A tandem air cylinder has two barrels in line, 90 mm bore and 94 mm outside, whose ends stand 14 mm apart; the piece between them separates the two chambers at 6 bar, lets a 22 mm piston rod slide through without leaking, and brings air to each chamber. Measured from its middle, a ring-shaped piston 82 mm inside lands on it 15 mm to the front, and another piston comes within 16 mm to the rear. One G1/8 hose fitting with a 12 mm hexagon arrives from each side, 26 degrees above horizontal, the left one (seen from the front) for the front chamber and the right one for the rear; tie rods pass outside on a 100 mm square. We build 120 cylinders a year.

Everything except the air ways is round and on one axis, so it is turned from aluminium 6061-T6. A 94 mm disc, 14 mm thick, lies between the barrels. On each side an 8 mm spigot of 89.95 mm enters a barrel and carries an O-ring, which makes the piece 30 mm thick and puts its front face where the ring-shaped piston lands. The rear piston still clears it by 1 mm.

The rod runs through a 22.1 mm bore with one O-ring in the middle, which seals both ways.

The ports go into the disc's rim. A flat 46 mm from the axis seats each fitting between the barrel ends. From the port a 6 mm way runs inward and meets a 5 mm drilling, 30 mm from the axis, that opens to one chamber only. At that radius it lies inside the 82 mm ring, which therefore can't cover it. The plate is anodised.

The part in CadQuery (millimetres):

```python
"""Port plate. Origin in its middle, z to the front, y up. The port at -x, the left one seen from the front, opens to the front chamber, the one at +x to the rear chamber."""

from math import cos, radians, sin
import cadquery as cq

G18 = 9.73  # G1/8 pipe thread
PITCH = {G18: 0.907}
TAP_DRILL = {G18: 8.8}
GROOVE_WIDTH = {2.5: 3.3, 3: 4}  # by O-ring cord
LEAD_IN = 0.5
RUN = 0.05
PORT_DEPTH, WAY_D = 8, 6  # tapped length of a port; drilled air and water ways
BORE = 90
BARREL_D = 94
ROD_D = 22
MID_T = 14
PLUG_L = 8
STATIC_GROOVE = BORE - 4
ROD_GROOVE = 27.2
MID_PORT_ANGLE, MID_SEAT_R, MID_WAY_R = 26, 46, 30
PLUG_SEAL = PLUG_L / 2 - 0.3


def groove(inner, outer, z, width):
    """A ring groove about z, centred on that height."""
    return cq.Workplane("XY", origin=(0, 0, z - width / 2)).circle(outer / 2).circle(inner / 2).extrude(width)


def mid_port(side):
    """The way that a port of the port plate looks, across the cylinder."""
    return cq.Vector(side * cos(radians(MID_PORT_ANGLE)), sin(radians(MID_PORT_ANGLE)), 0)


half = MID_T / 2
flange = cq.Workplane("XY").cylinder(MID_T, BARREL_D / 2).edges("%CIRCLE").chamfer(0.3)
part = (
    cq.Workplane("XY")
    .cylinder(2 * (half + PLUG_L), (BORE - RUN) / 2)
    .edges("%CIRCLE")
    .chamfer(1)
    .union(flange)
    .faces(">Z")
    .workplane(origin=(0, 0, 0))
    .hole(ROD_D + 0.1)
    .edges("%CIRCLE")
    .edges(cq.selectors.RadiusNthSelector(0))
    .chamfer(LEAD_IN)
    .cut(groove(ROD_D, ROD_GROOVE, 0, GROOVE_WIDTH[3]))
)

for s in (-1, 1):
    part = part.cut(groove(STATIC_GROOVE, BORE, s * (half + PLUG_SEAL), GROOVE_WIDTH[2.5]))

    # A flat seat with a G1/8 port, drilled three pitches deeper, and the way drilled on from it.
    out = mid_port(s)
    seat = cq.Plane(origin=out * MID_SEAT_R, xDir=(0, 0, 1), normal=out)
    part = part.cut(cq.Workplane(seat).rect(30, 30).extrude(5))
    for d, depth in [
        (G18, PORT_DEPTH),
        (TAP_DRILL[G18], PORT_DEPTH + 3 * PITCH[G18]),
        (WAY_D, MID_SEAT_R - MID_WAY_R + 3),
    ]:
        part = part.cut(cq.Workplane(seat).circle(d / 2).extrude(-depth))

    way = cq.Workplane("XY", origin=out * MID_WAY_R).circle(5 / 2).extrude(-s * (half + PLUG_L))
    part = part.cut(way)

result = part
```
